In a vacuum interrupter, a thin steel bellows lets the moving contact's stem travel without a leak. This part joins the bellows to the stem and keeps the arc's metal vapour off its folds. Distances count back from a shoulder on the stem, away from the contacts.

- Stem: copper, 18 mm across, stepping up to 26 mm at the shoulder.
- Bellows: 38 mm outside, 26 mm bore; its end joins this part vacuum-tight, just behind the shoulder.
- A fixed tubular shield, 55 mm inside, surrounds the contacts. With the contacts open it ends 11 mm behind the shoulder. Keep at least 4 mm from it all round, since it is at another voltage.
- Gas inside the bellows at up to 1.6 bar absolute, vacuum outside it.
- Moves with the stem by 9 mm, 10,000 times, at about 1 m/s.
- Must stand the vacuum furnace in which the interrupter is closed.
- 3,600 a year.

One drawn cup does both jobs: its floor closes the bellows' end and its wall hides the folds. Stainless 304 stands the furnace and brazes to copper stem and steel bellows alike. At 3,600 a year a simple drawing tool is worthwhile.

The 18.1 mm hole leaves 0.05 mm round the stem for the braze. The floor rests against the stem's shoulder, so the gas presses it home, with 0.16 N/mm² x 550 mm² = 88 N over the ring between the stem and the bellows' mean diameter of 32 mm. Sheet of 1 mm is enough with that backing.

The outside diameter follows from the bellows. Its 38 mm end needs a flat floor, the inside corner adds 3 mm a side and the sheet 1 mm, which makes 46 mm. That leaves 4.5 mm to the tubular shield.

With a height of 16 mm the rim reaches 5 mm past the end of that shield when the contacts are open, so vapour leaving the gap meets the cup's wall and not the folds.

The model, in build123d:

```python
"""Bellows shield."""

from build123d import *

ZERO = Vector(0, 0)
ROD_D = 18
BRAZE_GAP = 0.1
BELLOWS_SHIELD = (46, 16, 1, 3)


def outline(*points, plane=Plane.XY):
    """A polygon; a third number rounds that corner."""
    with BuildSketch() as sketch:
        with BuildLine():
            Polyline(*[tuple(p)[:2] for p in points], close=True)
        make_face()
        for p in points:
            if isinstance(p, tuple) and len(p) == 3:
                fillet(sketch.vertices().sort_by_distance(p[:2])[0], p[2])
    face = sketch.face()
    return plane * (face if face.normal_at().Z > 0 else -face)


def turn(*points, mode=Mode.ADD):
    """Revolves (radius, z) points about z."""
    revolve(outline(*points, plane=Plane.XZ), Axis.Z, mode=mode)


def slot(long, wide, at=ZERO, angle=0, plane=Plane.XY):
    with BuildSketch(plane) as sketch:
        with Locations(at):
            SlotOverall(long, wide, rotation=angle) if long > wide else Circle(wide / 2)
    return sketch.sketch


def cup_form(size, inset=0):
    """The solid form of a drawn cup's outside, or inset by its sheet of its inside."""
    d, high, t, inside = size
    with BuildPart() as part:
        turn((0, inset), (d / 2 - inset, inset, inside + t - inset), (d / 2 - inset, high), (0, high))
    return part.part


size = BELLOWS_SHIELD
hole = slot(0, ROD_D + BRAZE_GAP)

outside, inside = cup_form(size), cup_form(size, size[2])
with BuildPart() as part:
    add(outside)
    add(inside, mode=Mode.SUBTRACT)
    extrude(hole, size[2], mode=Mode.SUBTRACT)

result = part.part
```
